Behind the heel of a powered shoe stands a shell that swings on the heel tray and pushes on the leg. Datum in mm: sole's heel end (x), centreline (y), floor (z). 30 a year.
- Pivot: x 50, z 53. Tray bosses face outward at y ±50. Pins of 9.9 diameter reach y ±57.2, each with a 14 mm clip, 0.9 thick, at y ±53.3. The outside stays plain.
- Travel: 15° forward, until its back meets a round chin of 13 radius at x -14.5, z 67.5; 20° back, onto the sole's heel.
- Two cords in 3 mm liners leave forward at x 76, y ±53, z 158.5, each pulling up to 75 N.
- A leg band swivels ±20° at x 71.5, z 165 between faces at y ±49.5, on M3 screws, and pushes back with 142 N.
- A pulley of 65 diameter, 11 wide, turns behind the heel, centred at x -24.9, z 69.4. Its axis, which is also the chin's, rises 10° to the rear.
- Overall width: 135 at most.

Blind sockets, clip slots and cord passages lie on the inside, so the shell is powder-printed PA12, where such hollows need no tooling.

It is a U of 60 mm outside radius with a 4 mm wall. The pivot sets that radius: 0.3 mm of play outside the boss, a socket 7.2 mm deep and 2.5 mm of closed wall add up to y 60.

The open U could spread off its pins. Behind a 2.7 mm lip in each socket runs a slot 1.5 mm wide for the pin's clip, which ties the cheek to the tray.

The back is cut to a V that clears the pulley. Its round foot has 14 mm radius, so the chin beds in it as the forward stop.

A rib inside each ear carries both the cord's eyelet and the band's insert, so the pull and its reaction meet within a few millimetres and the thin wall carries little. An oblong peg on each rib stops the band.

The part in build123d (millimetres):

```python
"""Heel shell."""

from math import cos, hypot, radians, sin, tan
from build123d import *

M3_INSERT = 4
M3_INSERT_LENGTH = 5
MOTOR_TILT, MOTOR_FACE = 10, (1, 57.7)
SHAFT_OFFSET = 7
LEAD_IN = 0.4
LINER_D = 3
CORD_HOLE = 1.6
CHIN_RADIUS = 13
END_PLAY = 0.3
ANKLE_X, ANKLE_Z, ANKLE_RANGE = 50, 53, (-20, 15)
BOSS_FACE = 50
SHELL_CENTRE, SHELL_RADIUS, SHELL_WALL, SHELL_TOP, SHELL_BLEND = 43, 60, 4, 170, 1.2
SHELL_INNER = SHELL_RADIUS - SHELL_WALL
SHELL_SIDE = [(-17.5, 14.5, 14), (62, 14.5, 23), (62, 62, 4), (22, 125, 46), (83, 158, 7), (83, SHELL_TOP, 7), (19, SHELL_TOP, 28), (-17.5, 47)]
SOCKET_D, SOCKET_BORE, SOCKET_FACE, SOCKET_FLOOR = 21, 10.3, BOSS_FACE + END_PLAY, 57.5
CRADLE_RADIUS, CRADLE_FLARE = CHIN_RADIUS + 1, 20  # the foot of the V has 1 mm more radius than the chin
RIB_X, RIB_WIDTH, RIB_FACE = 71.5, 9, 49.5
EYE_Y, EYE_Z, EYE_SOCKET = 53, 158.5, 5
EYELET_SHANK = (4, 2.5)
SOCKET_LIP, SOCKET_LEAD_IN, CLIP_SLOT = 2.7, 0.8, (15.5, 1.5)
BAND_Z = 165
BAND_THICK = 3
PEG_D, PEG_RADIUS, PEG_LENGTH = 4, 7.5, 6.5  # oblong pegs stop the band when a heel or a hand bears on it
MOTOR = Plane((MOTOR_FACE[0], 0, MOTOR_FACE[1]), x_dir=(0, -1, 0), z_dir=(-cos(radians(MOTOR_TILT)), 0, sin(radians(MOTOR_TILT)))).location * Pos(0, SHAFT_OFFSET)
ANKLE = Pos(ANKLE_X, 0, ANKLE_Z)
SHELL_FORWARD = ANKLE * Rot(0, ANKLE_RANGE[1], 0) * ANKLE.inverse()
EYELETS = [Pos(RIB_X + RIB_WIDTH / 2, side * EYE_Y, EYE_Z) * Rot(0, 90, 0) for side in (-1, 1)]
BAND = Pos(RIB_X, 0, BAND_Z)
UP, DOWN = (Align.CENTER, Align.CENTER, Align.MIN), (Align.CENTER, Align.CENTER, Align.MAX)
ACROSS = 70


def outward(centre, y):
    """Both places at y to either side of a pivot, z pointing outward."""
    return [centre * Pos(0, side * y, 0) * Rot(-90 * side, 0, 0) for side in (-1, 1)]


def profile(corners, plane=Plane.XY):
    """The face inside a list of corners."""
    with BuildSketch(plane) as face:
        with BuildLine():
            FilletPolyline([c[:2] for c in corners], radius=[c[2] if len(c) > 2 else 0 for c in corners], close=True)
        make_face()
    return face.sketch


def cradle():
    """The round-bottomed foot of the V in the shell's back. At the end of the forward swing the chin lies in it."""
    apex = CRADLE_RADIUS - CHIN_RADIUS - CRADLE_RADIUS / sin(radians(CRADLE_FLARE))
    half = 100 * tan(radians(CRADLE_FLARE))
    return profile([(0, apex, CRADLE_RADIUS), (half, apex + 100), (-half, apex + 100)], Plane(SHELL_FORWARD.inverse() * MOTOR))


with BuildPart() as shell:
    with BuildSketch(), Locations((SHELL_CENTRE + 50, 0)):
        SlotCenterToCenter(100, 2 * SHELL_RADIUS)
        SlotCenterToCenter(100, 2 * SHELL_INNER, mode=Mode.SUBTRACT)
    extrude(amount=SHELL_TOP + 5)
    extrude(profile(SHELL_SIDE, Plane.XZ), ACROSS, both=True, mode=Mode.INTERSECT)
    outside = [f for f in shell.faces() if abs(hypot(min(f.center().X - SHELL_CENTRE, 0), f.center().Y) - SHELL_RADIUS) < 0.01]
    fillet([e for f in outside for e in f.edges() if sum(e in g.edges() for g in outside) == 1], SHELL_BLEND)
    # a rib inside each ear guides the cord and carries the band
    depth = SHELL_INNER + 2 - RIB_FACE
    with BuildSketch(Plane.XY.offset(SHELL_TOP - 30)):
        with Locations((RIB_X, 0)), GridLocations(0, 2 * RIB_FACE + depth, 1, 2):
            RectangleRounded(RIB_WIDTH, depth, 1.5)
    extrude(amount=35)
    # blind sockets of the pivot, each with an upright slot for its clip
    with Locations(*outward(ANKLE, SOCKET_FACE)):
        Cylinder(SOCKET_D / 2, SHELL_INNER + 1 - SOCKET_FACE, align=UP)
        with Locations((0, 0, SOCKET_LIP)):
            Box(CLIP_SLOT[0], 2 * SOCKET_D, CLIP_SLOT[1], align=UP, mode=Mode.SUBTRACT)
    chamfer([f.edge() for f in shell.faces().filter_by(Plane.XZ) if abs(abs(f.center().Y) - SOCKET_FACE) < 0.01], SOCKET_LEAD_IN)
    with Locations(*(place * Rot(180, 0, 0) for place in outward(ANKLE, SOCKET_FACE))):
        CounterSinkHole(SOCKET_BORE / 2, SOCKET_BORE / 2 + LEAD_IN, SOCKET_FLOOR - SOCKET_FACE, 90)
    extrude(profile(SHELL_SIDE, Plane.XZ), ACROSS, both=True, mode=Mode.INTERSECT)
    extrude(cradle(), 40, mode=Mode.SUBTRACT)
    # seats of the eyelet, the liner and the band's insert, and the peg that stops the band
    with Locations(*EYELETS):
        CounterBoreHole(CORD_HOLE / 2 + 0.2, EYELET_SHANK[0] / 2 + 0.05, EYELET_SHANK[1], RIB_WIDTH)
        with Locations((0, 0, EYE_SOCKET - RIB_WIDTH)):
            Cylinder(LINER_D / 2 + 0.1, EYE_SOCKET, align=DOWN, mode=Mode.SUBTRACT)
    with Locations(*outward(BAND, RIB_FACE)):
        Cylinder(M3_INSERT / 2, M3_INSERT_LENGTH + 2, align=UP, mode=Mode.SUBTRACT)
    with BuildSketch(*(Plane(place) for place in outward(BAND * Pos(0, 0, (PEG_D - PEG_LENGTH) / 2 - PEG_RADIUS), RIB_FACE))):
        SlotOverall(PEG_LENGTH, PEG_D, rotation=90)
    extrude(amount=-BAND_THICK)

result = shell.part
```
